- Keeps spare plates from riding up a vertical storage post when the rack is moved.
- Post: 25 mm round steel tube, painted. Above the plates' sleeve 61 mm of it is free.
- One hand must put it on, slide it and take it off, without tools or loose pieces.
- It must hold at any height on the post by itself.
- Two soft finger sheaths are pushed onto it. Each has a flat pocket 10.7 mm wide, 2.5 mm high and 21.75 mm deep, and stretches by 0.8 mm in width.
- Only light loads: plates shifting while the rack is dragged.
- Dry room; handled often. Yearly need 4,000.

A wire spring does the whole job in one piece: it grips by itself and opens when squeezed. The sheaths' pockets set the wire at 2.5 mm.

The coil has 980° of winding, about 2.7 turns, with 0.3 mm between turns. Its inside is 24.5 mm across, half a millimetre under the post, so it pinches. The coil is 10 mm high, well inside the free 61 mm.

The legs leave the coil as tangents, cross about 16 mm out and end some 67 mm apart, within a hand's span. Because they cross, squeezing them unwinds the coil and opens it. Each leg is 68 mm long and turns back in a loop 11.5 mm over the wire, which fills a sheath and leaves no cut end outside.

Spring steel wire is coiled and bent on a former, tumbled and chrome plated, then baked so that the plating's hydrogen does not make it brittle.

The part in CadQuery (millimetres):

```python
"""Peg collar."""

import cadquery as cq

ROD_D = 25
PEG_COLLAR = (ROD_D, 2.5, 68, 4.5, 16)
COLLAR_WIND, COLLAR_GAP, COLLAR_PINCH = 980, 0.3, 0.5


def collar_coil(gripped, wire):
    """The coil's centre line, and a plane at the root of each leg: x along the leg, y back over the coil."""
    pitch, r = wire + COLLAR_GAP, (gripped + wire - COLLAR_PINCH) / 2
    height = pitch * COLLAR_WIND / 360
    coil = cq.Wire.makeHelix(pitch, height, r).moved(
        cq.Location((0, 0, -height / 2), (0, 0, 1), -COLLAR_WIND / 2)
    )
    roots = []
    for k in (-1, 1):
        turn = cq.Location((0, 0, 0), (0, 0, 1), k * COLLAR_WIND / 2)
        root = cq.Plane(origin=(r, 0, k * height / 2), xDir=(0, k, 0), normal=(-1, 0, 0))
        roots.append(cq.Plane(turn * root.location))
    return coil, roots


def make_collar(gripped, wire, leg, loop, back):
    """A coil about z with crossed legs: squeezing the handles opens it."""
    coil, roots = collar_coil(gripped, wire)
    edges = coil.Edges()
    for root in roots:
        handle = (
            cq.Workplane(root)
            .lineTo(leg, 0)
            .threePointArc((leg + loop, loop), (leg, 2 * loop))
            .lineTo(leg - back, 2 * loop)
            .wire()
        )
        edges += handle.val().Edges()
    path = cq.Wire.assembleEdges(edges)

    # the wire starts at the free end of the first handle
    start = roots[0].toWorldCoords((leg - back, 2 * loop, 0))
    return (
        cq.Workplane(cq.Plane(origin=start, normal=roots[0].xDir))
        .circle(wire / 2)
        .sweep(path, transition="transformed")
    )


result = make_collar(*PEG_COLLAR)
```
